The front bumper of a patrol robot, 500 mm wide, slides on two 12 mm rods, and each rod needs a guide that also holds its switch. The rods are 300 mm apart and hold the bumper in rubber bushes, which let it tilt. The guide stands on the frame's 3 mm floor, with the rod 42 mm above it and running fore and aft. The front wall is 46 mm ahead of the guide's rear face. The rod runs in two bought bushes, 14 mm outside, with flanges of 20 x 1 mm. A 52 mm disc on the rod's rear end is drawn against the rear bush with 11 N. At rest it must press a standard microswitch (M3 holes 22.2 x 10.3 apart, plunger tip 10.75 mm from its middle when free) by 1.6 to 2.2 mm. People may knock the bumper off centre. It is damp at times. 400 a year.

Rod and switch must keep their places to tenths of a millimetre, so one milled block of 6061 holds both. It is 44 mm long, nearly four rod diameters. On a bumper fixed stiffly to its rods that wouldn't do: a knock at the end, 250 mm from the middle, would load each of the four plain bushes with 250 / (2 x 44) = 2.8 times its force, and at a friction of 0.2 they would hold back 2.3 times the knock. The rubber bushes let the bumper tilt instead, so each rod is pushed nearly along its axis and doesn't jam. The 14 mm bore runs straight through for both bushes.

The switch lies on top, 57 mm above the floor, where the disc's rim reaches it. The rear bush's flange is sunk by 0.4 mm, so the disc rests 0.6 mm behind the block. With the switch's middle 8.25 mm from the rear face, the plunger is pressed by 10.75 - 8.25 - 0.6 = 1.9 mm, the middle of the range. Two M5 threads, set diagonally in the underside, hold the block to the floor. The block is milled in two set-ups, and its threads are tapped in a jig.

The part in OpenSCAD (millimetres):

```openscad
// Bumper block.

$fn = 96;

FRAME_T = 3;
BELLY_Z = 120;
FLOOR_Z = BELLY_Z + FRAME_T;
BUMPER_Z = 165;
BLOCK_LENGTH = 44;
BLOCK_W = 40;
BLOCK_H = 57;
BUSH_SUNK = 0.4;
SWITCH_X = 8.25;
PITCH = [[3, 0.5], [5, 0.8]];
eps = 0.01;

block_screws = [[10, -12], [34, 12]];
switch_screws = [[-11.1, 5.15], [11.1, -5.15]];  // V3 microswitch


// A hole from the origin down the z axis.
module drill(d, depth) {
    translate([0, 0, -depth])
        cylinder(d = d, h = depth + eps);
}


// A blind thread, with the tap drill three pitches deeper.
module tap(d, depth) {
    pitch = lookup(d, PITCH);
    drill(d, depth);
    drill(d - pitch, depth + 3 * pitch);
}


module bumper_block() {
    difference() {
        translate([0, -BLOCK_W / 2, 0])
            cube([BLOCK_LENGTH, BLOCK_W, BLOCK_H]);

        translate([0, 0, BUMPER_Z - FLOOR_Z])
            rotate([0, -90, 0]) {
                drill(14, BLOCK_LENGTH + eps);
                drill(21, BUSH_SUNK);
            }

        for (p = block_screws)
            translate(p)
                rotate([180, 0, 0])
                    tap(5, 11);

        translate([SWITCH_X, 0, BLOCK_H])
            rotate([0, 0, 90])
                for (p = switch_screws)
                    translate(p)
                        tap(3, 7.5);
    }
}


bumper_block();
```
